- Closes a warehouse robot's chassis and carries its lift; 600 a year.
- Datum: lift axis; x forward, y left.
- Chassis: M6 nuts at x ±45 and ±140, y ±182.
- Lift screw housing: 38 mm spigot on the axis, four M5 on 58.
- Guides: three upright 20 mm shafts, tapped M8, at radius 135 and 60, 180, 300 degrees. The carriage aligns them and the housing, so each needs 0.25 mm of freedom.
- Lift motor: 60 square with a side plug, stands through at radius 146.5, -28 degrees. It slides 4 each way radially on M6 screws at (-26, 44), (48, -20), (-4, -44) from its axis, x radial. The plug sits above the deck, and its lead passes down at (0, 38).
- Turning motor: 53 x 42, travels through with its axis at radius 120, 18 degrees. Radially it reaches 21 inward and, with its plug, 32 outward.
- Wheel springs: push up at x -84, y ±190, on 6 mm pegs.
- Wheels: 145 mm across, at x 0, from y ±218 outward.
- Covers: stand just outside the deck's corners, which take a kick. The side covers' inner faces follow a radius of 258 about (0, ±7), each on its own side, as far as x ±180. From there the end covers' inner faces run straight from (±180, ±191) to (±216, ±161).
- Thrust: 460 N down.
- Electrical parts and leads: positions from the wiring layout.

The deck spans 364 mm between its screw rows with the lift's thrust in the middle, so bending sets its thickness. Counting only a 200 mm wide strip of its 396, a cautious allowance for the windows, 460 N bends 8 mm aluminium by about 0.8 mm. A 5 mm plate would bend four times as far and let the lift lean.

I laser-cut the outline and windows from 6061-T6 plate. Bore and shaft seats are milled in one set-up, because their spacing matters. The bore is 38.5 and the seats 20.5, 3 deep, which gives the 0.25 mm of freedom before tightening.

The lift motor's window is 70 x 64, with three slots 14.6 long for tensioning the belt. The turning motor passes through 64 x 52. Chassis holes are 7.5 for M6, since the bent flanges below vary. Small threads for electrical parts are cut straight into the plate, which saves loose nuts.

The part in FreeCAD (millimetres):

```python
"""Lift deck. z = 0 is the floor, so the deck's underside lies at z = 154; the lift axis is x = y = 0."""

import math
import FreeCAD as App
import Part
from FreeCAD import Vector

SIDES = (-1, 1)
HALF_TURN = (0, 180)
CLEAR = {2.5: 2.9, 3: 3.4, 4: 4.5, 5: 5.5, 6: 6.6, 8: 9}  # clearance holes, ISO 273


def polar(radius, degrees):
    return radius * math.cos(math.radians(degrees)), radius * math.sin(math.radians(degrees))


def circle(diameter, count, first=0):
    return [polar(diameter / 2, first + k * 360 / count) for k in range(count)]


def moved(points, to, degrees=0):
    c, s = polar(1, degrees)
    return [(to[0] + x * c - y * s, to[1] + x * s + y * c) for x, y in points]


def four_fold(quarter):
    half = quarter + [(-u, v) for u, v in quarter[::-1]]
    return half + [(-u, -v) for u, v in half]


WHEEL_ARCH_R = 83
TUB_TOP = 154
SLACK_HOLE = 7.5  # for M6, where bent pieces meet
DECK_SCREW_X, DECK_SCREW_Y = (-140, -45, 45, 140), 182
ROCKER_IN = 180
ROCKER_T = 20
ROCKER_MID = ROCKER_IN + ROCKER_T / 2
SPRING_X = -84
SEAT_PEG = 6
SERVO_W = 60
DECK_T, DECK_X, DECK_Y = 8, 198, 212
DECK_TOP = TUB_TOP + DECK_T
DECK_PADS = [(209, 163), (171, 197), (140, 222), (99, 244)]  # the deck's corners stand just behind the covers, and take a kick
DECK_SCREWS = [(x, s * DECK_SCREW_Y) for x in DECK_SCREW_X for s in SIDES]
GUIDE_D, GUIDE_R, GUIDE_SEAT, GUIDE_ANGLES = 20, 135, 3, (60, 180, 300)
GUIDES = [polar(GUIDE_R, a) for a in GUIDE_ANGLES]
FLOAT = 0.5
HOUSING_D = 38
HOUSING_SCREWS = circle(58, 4, 45)
BELT_CENTRES = 146.53
LIFT_ANGLE = -28
LIFT_AT = polar(BELT_CENTRES, LIFT_ANGLE)
LIFT_PLATE_LUGS, BELT_SLIDE = [(-26, 44), (48, -20), (-4, -44)], 4  # the motor slides this far each way, on screws that are reached from above
LIFT_PLUG_AT = (0, SERVO_W / 2 + 8)
LIMIT_ANGLE = -120
LIMIT_SCREWS = [(138, s * 8) for s in SIDES]
MODULE = 2
RING_TEETH = 100
PINION_TEETH = 20
TURN_ANGLE = 18
TURN_AT = polar(MODULE * (RING_TEETH + PINION_TEETH) / 2, TURN_ANGLE)
TURN_SERVO_W = 40
SOCKET_AT = (-39, -118)
SOCKET_SCREWS = [(0, s * 26) for s in SIDES]
POWER_AT = (93, -73)
POWER_PLUGS = {"battery": (-26, -58), "contactor": (-14, 18), "converter": (-34, 58), "charge": (-18, 60), "precharge": (-38, 4)}
CONVERTER_AT, CONVERTER_SCREWS = (-135, 85), [(0, s * 42) for s in SIDES]
RESISTOR_AT = (152, 105)
RESISTOR_SCREWS = [(0, s * 31) for s in SIDES]
WALL_Y = 126
WALL_FEET = [(181, s * 110) for s in SIDES]
TIE_HOLE = 6.5
LOOM_Y = 154
DECK_TIES = {**{(x, -LOOM_Y): 0 for x in (140, 40, -60, -165)}, **{(x, LOOM_Y): 0 for x in (5, -70)}, (-70, 105): 130, (-160, 143): 0}
BATTERY_TIE = (36, POWER_AT[1] + POWER_PLUGS["battery"][1])
LEAD_WINDOWS = {(-42, 72): (32, 32), (34, 126): (24, 32), (2, -108): (36, 28)}  # in the lift deck
ANTENNAS = [(-165, s * 175) for s in SIDES]


def rounded(points, radius, z, height):
    """A prism on a polygon whose corners are all rounded."""
    corners = [Vector(x, y, z) for x, y in points]
    arcs = []
    for k, corner in enumerate(corners):
        back = (corners[k - 1] - corner).normalize()
        ahead = (corners[(k + 1) % len(corners)] - corner).normalize()
        half = back.getAngle(ahead) / 2
        reach = radius / math.tan(half)
        middle = corner + (back + ahead).normalize() * (radius / math.sin(half) - radius)
        arcs.append((corner + back * reach, middle, corner + ahead * reach))
    edges = []
    for k, arc in enumerate(arcs):
        edges.append(Part.LineSegment(arcs[k - 1][2], arc[0]).toShape())
        edges.append(Part.Arc(*arc).toShape())
    return Part.Face(Part.Wire(edges)).extrude(Vector(0, 0, height))


def window(width, height, radius, at=(0, 0)):
    """A rounded rectangle to cut through the deck, centred on at."""
    x, y = width / 2, height / 2
    corners = moved([(-x, -y), (x, -y), (x, y), (-x, y)], at)
    return rounded(corners, radius, TUB_TOP - 1, DECK_T + 2)


def slot(width, height, at):
    """A slot along x to cut through the deck, centred on at."""
    r = height / 2
    c = width / 2 - r
    outline = [(-c, -r), (c, -r), (c + r, 0), (c, r), (-c, r), (-c - r, 0)]
    a, b, right, d, e, left = [Vector(x, y, TUB_TOP - 1) for x, y in moved(outline, at)]
    curves = [Part.LineSegment(a, b), Part.Arc(b, right, d), Part.LineSegment(d, e), Part.Arc(e, left, a)]
    return Part.Face(Part.Wire([curve.toShape() for curve in curves])).extrude(Vector(0, 0, DECK_T + 2))


def placed(shapes, at, degrees):
    place = App.Placement(Vector(at[0], at[1], 0), App.Rotation(Vector(0, 0, 1), degrees))
    return [shape.transformed(place.toMatrix()) for shape in shapes]


def drill(points, diameter, depth=DECK_T + 1):
    """Holes from the deck's top: through it, or depth deep."""
    return [Part.makeCylinder(diameter / 2, depth + 1, Vector(x, y, DECK_TOP - depth)) for x, y in points]


LIMIT_FEET = moved(LIMIT_SCREWS, (0, 0), LIMIT_ANGLE)
WALL_SCREWS = [p for a in HALF_TURN for p in moved(WALL_FEET, (0, 0), a)]
DECK_THREADS = LIMIT_FEET + WALL_SCREWS
DECK_FEET, SOCKET_FEET = moved(CONVERTER_SCREWS, CONVERTER_AT) + moved(RESISTOR_SCREWS, RESISTOR_AT), moved(SOCKET_SCREWS, SOCKET_AT)
SPRINGS = [(SPRING_X, s * ROCKER_MID) for s in SIDES]

plan = four_fold([(DECK_X, WALL_Y + 6), *DECK_PADS, (WHEEL_ARCH_R, DECK_Y)])
deck = rounded(plan, 10, TUB_TOP, DECK_T)

lift = [
    window(SERVO_W + 10, SERVO_W + 4, 3),
    window(24, 24 + 10, 6, (LIFT_PLUG_AT[0], LIFT_PLUG_AT[1] - 5)),  # runs 10 further into the servo's opening
]
lift += [slot(CLEAR[6] + 2 * BELT_SLIDE, CLEAR[6], at) for at in LIFT_PLATE_LUGS]
openings = placed(lift, LIFT_AT, LIFT_ANGLE)
openings += placed([window(TURN_SERVO_W + 24, TURN_SERVO_W + 12, 6, (5, 0))], TURN_AT, TURN_ANGLE)
openings += [window(*size, 8, at) for at, size in LEAD_WINDOWS.items()]
for opening in openings:
    deck = deck.cut(opening)

holes = drill([(0, 0)], HOUSING_D + FLOAT)
holes += drill(HOUSING_SCREWS, CLEAR[5])
holes += drill(GUIDES, GUIDE_D + FLOAT, GUIDE_SEAT)
holes += drill(GUIDES, CLEAR[8])
holes += drill(DECK_SCREWS, SLACK_HOLE)
holes += drill(DECK_THREADS, 5)
holes += drill(DECK_FEET + SOCKET_FEET, 4)
holes += drill([*DECK_TIES, BATTERY_TIE], TIE_HOLE)
holes += drill(SPRINGS, SEAT_PEG)
holes += drill(ANTENNAS, 6)
for hole in holes:
    deck = deck.cut(hole)

result = deck.removeSplitter()
Part.show(result)
```
